A linear axis's drive screw is held lengthwise by one bearing at its motor end. This part carries that bearing in the drive block and centres the coupling housing that carries the customer's motor. The datum is the block's motor face; distances run toward the barrel.

Neighbours:
- Drive block: 25.5 mm thick, with a 35 H7 bore right through and a recess 40 mm across and 2 mm deep on the barrel side.
- Barrel: its end lies against the block, with a 34 H8 register that is free for 3 mm.
- Bearing: 28 mm outside, 12 mm wide, at 7 to 19 mm.
- Locknut, 19 mm across: put on and turned from the motor side.
- Coupling housing: 35 H7 recess, 4 mm deep, outside the motor face.

Thrust is 600 N both ways in work and 1.7 kN when the motor stalls. The bearing may have no end play. Yearly need: 600.

Motor, bearing and barrel must share one centre, so a single turned piece of 6061-T6 carries all three diameters.

From the front, the nose is 34.98 mm across and stands out 3.5 mm, a sliding fit in the coupling housing's recess. The press diameter, 35.05 mm, begins 1.5 mm inside the block, so the nose stays free of it. At the back, a 33.95 mm spigot, 3 mm beyond the block, centres the barrel.

Thrust toward the motor passes from the shoulder at 7 mm to a 38 mm flange, which sits in the block's recess. The other way, a circlip in a 29.4 mm groove holds the bearing: 1.7 kN on 62 mm² of groove wall is 27 MPa. There is 0.5 mm for a picked shim ring, which takes out the end play.

The seat is bored 28.02 mm and closes onto the bearing's size as the housing is pressed in. The 21 mm front bore lets the locknut through.

The part in build123d (millimetres):

```python
"""Bearing housing. Pressed into the drive block from behind; its nose is the motor's centring ring."""

from build123d import *

EDGE = 0.5  # chamfer on machined edges and lead-ins
BREAK = 0.3  # chamfer on small edges
BLOCK_T = 25.5
REGISTER_D = 34  # bored H8 in both ends of the barrel
SPIGOT_D, SPIGOT_L = REGISTER_D - 0.05, 3
RING_D, RING_BORE, RING_OUT = 35, 21, 3.5  # centring ring for the coupling housing
RING_FIT = RING_D - 0.02  # 35 g6: slips into the coupling housing's 35 H7 recess
HOUSING_D, PRESS_FROM = RING_D + 0.05, 1.5  # the press fit in the block's H7 bore begins behind the motor face
FLANGE_D = 38
FLANGE_T = 2
FLANGE_PLAY = 0.1
FIXED_D = 28
FIXED_W = 12
FIXED_X = 7
FIXED_SEAT = FIXED_D + 0.02  # closes onto the bearing's size as the housing is pressed in
SHIM_T = 0.5
BORE_CLIP_T, BORE_GROOVE_D, BORE_GROOVE_W = 1.2, 29.4, 1.3  # DIN 472 for a 28 bore
BORE_CLIP_X = FIXED_X + FIXED_W + SHIM_T


def turned(*profile):
    """A piece revolved about Z from (diameter, z) points."""
    with BuildPart() as piece:
        with BuildSketch(Plane.XZ):
            Polygon(*[(d / 2, z) for d, z in profile], align=None)
        revolve(axis=Axis.Z)
    return piece.part


DOWN = (Align.CENTER, Align.CENTER, Align.MAX)

back, flange = BLOCK_T + SPIGOT_L, BLOCK_T - FLANGE_T
with BuildPart() as housing:
    add(turned((RING_BORE, -RING_OUT), (RING_FIT, -RING_OUT), (RING_FIT, PRESS_FROM - EDGE), (HOUSING_D, PRESS_FROM),
               (HOUSING_D, flange), (FLANGE_D, flange), (FLANGE_D, BLOCK_T - FLANGE_PLAY),
               (SPIGOT_D, BLOCK_T - FLANGE_PLAY), (SPIGOT_D, back), (FIXED_SEAT, back), (FIXED_SEAT, FIXED_X), (RING_BORE, FIXED_X)))
    rims = housing.edges().filter_by(GeomType.CIRCLE).group_by(Axis.Z)
    chamfer(rims[0] + rims[-1], BREAK)
    with Locations((0, 0, BORE_CLIP_X + BORE_CLIP_T)):
        Cylinder(BORE_GROOVE_D / 2, BORE_GROOVE_W, align=DOWN, mode=Mode.SUBTRACT)

result = housing.part
```
